A reception robot's lidar looks out through a slot round the front of its base. This part closes the slot from above. Heights are from the floor; y is to the back of the robot's axis.

- The slot is open from 192 to 214 mm; its back is round, 11 mm in radius about y -33, and the base shell forms the lower half.
- Fasten to the base shell's top, at 203 mm, at x ±45 and ±165, y -6.
- Clear the lidar's head: 49 mm across at y -160, top at 213 mm.
- Rest in front on a ledge 80 mm wide, its top at 217 mm, that reaches back to y -188.
- Carry two floor rangers' brackets at 225 mm, on screws at (144, -71), (142, -55), (-104, -75) and (-102, -60). Their beams pass down through the roof about (±131, -128), splayed 7 degrees outward.
- Fit inside a body shell of about 200 mm radius.
- Flame-retardant, as power boards lie near; 1,000 a year.

The roof is a broad tongue, held along its back edge and reaching about 190 mm forward. Moulding in flame-retardant ABS gives the round root, ribs and bosses in one shot, and a smooth underside where the slot is seen.

The wall is 2.5 mm. Alone it would sag, so five ribs stand on top, up to 224 mm. They run back over the bent root, where a cantilever is loaded most, and the front edge lies on the given ledge.

Over the lidar an 86 mm wide bay steps up by 3 mm. Its underside lies at 217 mm, 4 mm above the lidar's head and level with the ledge.

Four cored bosses carry the ranger brackets. Two slots of 42 x 10 mm, turned with the beams, let the rangers see the floor. The outline stays 0.3 mm inside the body shell.

CAD program (FreeCAD, mm):

```python
"""Slot roof."""

import math
import FreeCAD as App
import Part
from FreeCAD import Vector

X = Vector(1, 0, 0)
Y = Vector(0, 1, 0)
Z = Vector(0, 0, 1)
SIDES = (1, -1)  # the robot's left is +x
THROUGH = 500
CLEAR = {3: 3.4, 4: 4.5, 5: 5.5, 6: 6.6, 8: 9}  # ISO 273 medium
WALL = 3
THIN_WALL = 2.5
DRAFT, BOSS_DRAFT = 1.5, 0.6
FIT = 0.3
RIB = 1.6
BOSS_D, PILOT_D, PILOT_DEPTH = 6.2, 2.3, 9  # for 2.9 thread-forming screws
BODY_ROWS = [(45, 230, 230, 230, 2.2), (100, 227, 227, 227, 2.2), (156, 219, 218, 218, 2.2), (205, 208, 206, 205, 2.2), (254, 191, 187, 183, 2.2),
             (312, 162, 160, 150, 2.2), (371, 135, 135, 121, 2.2), (429, 122, 123, 108, 2.25), (500, 118, 120, 104, 2.35), (575, 122, 121, 104, 2.45),
             (650, 131, 121, 104, 2.55), (720, 142, 117, 103, 2.7), (780, 153, 111, 100, 2.8), (825, 159, 104, 94, 2.85), (855, 159, 97, 87, 2.85),
             (880, 151, 86, 77, 2.8), (901, 133, 71, 64, 2.7), (916, 103, 55, 51, 2.5), (924, 70, 45, 44, 2.3), (930, 46, 39, 39, 2.1), (936, 32, 32, 32, 2)]
BACK_FULLNESS_SHARE = 0.5  # the back grows fuller toward the shoulders by this share of the front
BASE_R, BASE_FULLNESS = BODY_ROWS[0][1], BODY_ROWS[0][4]
SLOT_Z, SLOT_H, SLOT_END = 203, 22, -33  # lidar slot: middle, height, centre of its round ends
ROOF_SCREWS, ROOF_END = [(s * x, -6) for x in (45, 165) for s in SIDES], 4
ROOF_Z = SLOT_Z + SLOT_H / 2
ROOF_RIBS, ROOF_RIB_END, ROOF_RIB_H = [(0, 172), (70, 160), (-70, 160), (160, 100), (-160, 100)], -12, 10  # x and length; they run on over the bent root
ROOF_BAY_W, ROOF_BAY_Y, ROOF_BAY_H = 86, -128, 3  # the roof steps up over the lidar's head, and clears it by 4
RANGER_EYE = (125, -80, 229)
RANGER_SPLAY = 7
RANGER_WINDOW = (42, 10)
RANGER_WINDOW_AT = 48
RANGER_SEAT = 225
RANGER_BOSSES = [(-7, 20), (-23, 20)]
RANGER_FEET = [App.Placement(Vector(s * RANGER_EYE[0], RANGER_EYE[1], RANGER_SEAT), App.Rotation(Z, s * RANGER_SPLAY - 90)) for s in SIDES]  # under the eye, x ahead


def faired(rows, gaps):
    """A curve of even curvature through rows that lie these gaps apart: gives the row at any distance, and the rows' own distances."""
    rates = [[(q - p) / h for p, q in zip(a, b)] for a, b, h in zip(rows, rows[1:], gaps)]
    slopes = [*rates, rates[-1]]
    for _ in range(30):
        for k in range(len(rows)):
            near = [(j, min(j, k)) for j in (k - 1, k + 1) if 0 <= j < len(rows)]
            slopes[k] = [sum((3 * rates[g][i] - slopes[j][i]) / gaps[g] for j, g in near) / sum(2 / gaps[g] for _, g in near) for i in range(len(rows[0]))]
    run = [0]
    for gap in gaps:
        run.append(run[-1] + gap)

    def row(s):
        k = min(max(sum(d <= s for d in run) - 1, 0), len(gaps) - 1)
        h, t = gaps[k], (s - run[k]) / gaps[k]
        return [(1 + 2 * t) * (1 - t) ** 2 * a + t * (1 - t) ** 2 * h * p + t * t * (3 - 2 * t) * b + t * t * (t - 1) * h * q
                for a, b, p, q in zip(rows[k], rows[k + 1], slopes[k], slopes[k + 1])]
    return row, run


def spline(points):
    """An edge through these points, at evenly spaced parameters."""
    curve = Part.BSplineCurve()
    curve.interpolate(Points=points, Parameters=[float(k) for k in range(len(points))])
    return curve.toShape()


def sculpt(rows, depth, draft, around):
    """A loft along z through rows (z, x0, x1, size to -y and to +y, fullness to -y and to +y), this depth under their surface, with draft at the parting y = 0."""
    row, run = faired(rows, [math.hypot(b[0] - a[0], (b[2] - b[1] - a[2] + a[1]) / 2) for a, b in zip(rows, rows[1:])])

    def point(s, turn, side):
        z, x0, x1, *halves = row(s)
        size, n = halves[side > 0::2]
        r = side * (abs(math.cos(turn)) ** n + abs(math.sin(turn)) ** n) ** (-1 / n)
        return Vector((x0 + x1 + (x1 - x0) * r * math.cos(turn)) / 2, size * r * math.sin(turn), z)

    def sunk(s, turn, side):
        p = point(s, turn, side)
        out = (point(s, turn + 0.001, side) - point(s, turn - 0.001, side)).cross(point(s + 0.1, turn, side) - point(s - 0.1, turn, side))
        out.normalize()
        return p - out * (depth + taper(abs(p.y), draft) * math.exp(-abs(p.y) / 30))

    sections = []
    for s in sorted([*run, *((a + b) / 2 for a, b in zip(run, run[1:]))]):
        halves = [[sunk(s, math.pi * k / around, side) for k in range(around + 1)] for side in SIDES]
        halves[1][0], halves[1][-1] = halves[0][-1], halves[0][0]
        if s in (0, run[-1]):
            level = halves[0][0].z
            halves = [[Vector(p.x, p.y, level) for p in half] for half in halves]
        sections.append(Part.Wire([spline(half) for half in halves]))
    return Part.makeLoft(sections, True, False, False, 8)


def body_skin(depth=0):
    return sculpt([(z, -a, a, front, back, n, BASE_FULLNESS + (n - BASE_FULLNESS) * BACK_FULLNESS_SHARE) for z, a, front, back, n in BODY_ROWS], depth, DRAFT, 20)


def taper(length, angle=DRAFT):
    return length * math.tan(math.radians(angle))


def block(y=(-THROUGH, THROUGH), z=(-THROUGH, 3 * THROUGH)):
    """A box between these limits."""
    return Part.makeBox(2 * THROUGH, y[1] - y[0], z[1] - z[0], Vector(-THROUGH, y[0], z[0]))


def peg(at, way, d, length, draft):
    """A pin from a point along a direction; with draft it grows on its way."""
    return Part.makeCone(d / 2, d / 2 + taper(length, draft), length, at, way)


def rib(at, length, height, root):
    """A drafted rib that stands on the point, along y."""
    wires = []
    for rise in (0, height):
        inset = taper(rise, BOSS_DRAFT)
        a, b = root / 2 - inset, length / 2 - inset
        wires.append(Part.makePolygon([at + Vector(x, y, rise) for x, y in ((-a, -b), (a, -b), (a, b), (-a, b), (-a, -b))]))
    return Part.makeLoft(wires, True, True)


def pilot(seat, way, depth=PILOT_DEPTH):
    """The cored hole of a screw boss."""
    return peg(seat - way, way, PILOT_D + 0.1, depth + 1, -BOSS_DRAFT)


def slot_face(between, width):
    """A slot around the origin, along x, with its round ends' centres this far apart."""
    c, r = between / 2, width / 2
    return Part.Face(Part.Wire([
        Part.makeCircle(r, Vector(c, 0, 0), Z, -90, 90),
        Part.makeLine(Vector(c, r, 0), Vector(-c, r, 0)),
        Part.makeCircle(r, Vector(-c, 0, 0), Z, 90, 270),
        Part.makeLine(Vector(-c, -r, 0), Vector(c, -r, 0)),
    ]))


def rounded_rectangle(x0, x1, y0, y1, z, r):
    centres = [(x1 - r, y1 - r), (x0 + r, y1 - r), (x0 + r, y0 + r), (x1 - r, y0 + r)]
    arcs = [Part.makeCircle(r, Vector(x, y, z), Z, 90 * k, 90 * k + 90) for k, (x, y) in enumerate(centres)]
    edges = []
    for arc, following in zip(arcs, arcs[1:] + arcs[:1]):
        edges += [arc, Part.makeLine(arc.Vertexes[-1].Point, following.Vertexes[0].Point)]
    return Part.Wire(edges)


def lidar_slot(grow=0.0):
    profile = slot_face(BASE_R, SLOT_H + 2 * grow)
    profile.Placement = App.Placement(Vector(-THROUGH, SLOT_END - BASE_R / 2, SLOT_Z), App.Rotation(Y, Z, X))
    return profile.extrude(Vector(2 * THROUGH, 0, 0))


def roof_bay(grow=0.0):
    half, end = ROOF_BAY_W / 2 + grow, ROOF_BAY_Y + grow
    wires = []
    for rise in (0, ROOF_BAY_H + grow + 1):
        inset = taper(rise)
        wires.append(rounded_rectangle(-half + inset, half - inset, end - BASE_R + inset, end - inset, ROOF_Z - 1 + rise, 8 + grow - inset))
    return Part.makeLoft(wires, True, True)


seats = [foot.multVec(Vector(x, y, 0)) for foot in RANGER_FEET for x, y in RANGER_BOSSES]

ribs = [rib(Vector(x, ROOF_RIB_END - length / 2, SLOT_Z + 1), length, SLOT_H / 2 + ROOF_RIB_H - 1, RIB + taper(SLOT_H, BOSS_DRAFT))
        for x, length in ROOF_RIBS]
bosses = [peg(seat, -Z, BOSS_D, RANGER_SEAT - ROOF_Z - 1, BOSS_DRAFT) for seat in seats]
root = block(y=(SLOT_END, ROOF_END), z=(SLOT_Z, SLOT_Z + THIN_WALL))
roof = lidar_slot(THIN_WALL).multiFuse([roof_bay(THIN_WALL), root, *ribs, *bosses]).removeSplitter()

for tool in [lidar_slot(), roof_bay(), block(z=(0, SLOT_Z)), *(pilot(seat, -Z) for seat in seats)]:
    roof = roof.cut(tool)
roof = roof.removeSplitter()
roof = roof.common(body_skin(WALL + FIT))

for x, y in ROOF_SCREWS:
    roof = roof.cut(Part.makeCylinder(CLEAR[3] / 2, THROUGH, Vector(x, y, 0)))

for foot in RANGER_FEET:  # the rangers look down through these
    window = slot_face(RANGER_WINDOW[0] - RANGER_WINDOW[1], RANGER_WINDOW[1])
    window.Placement = foot * App.Placement(Vector(RANGER_WINDOW_AT, 0, 0), App.Rotation())
    roof = roof.cut(window.extrude(Vector(0, 0, -SLOT_H)))

result = roof
Part.show(result)
```
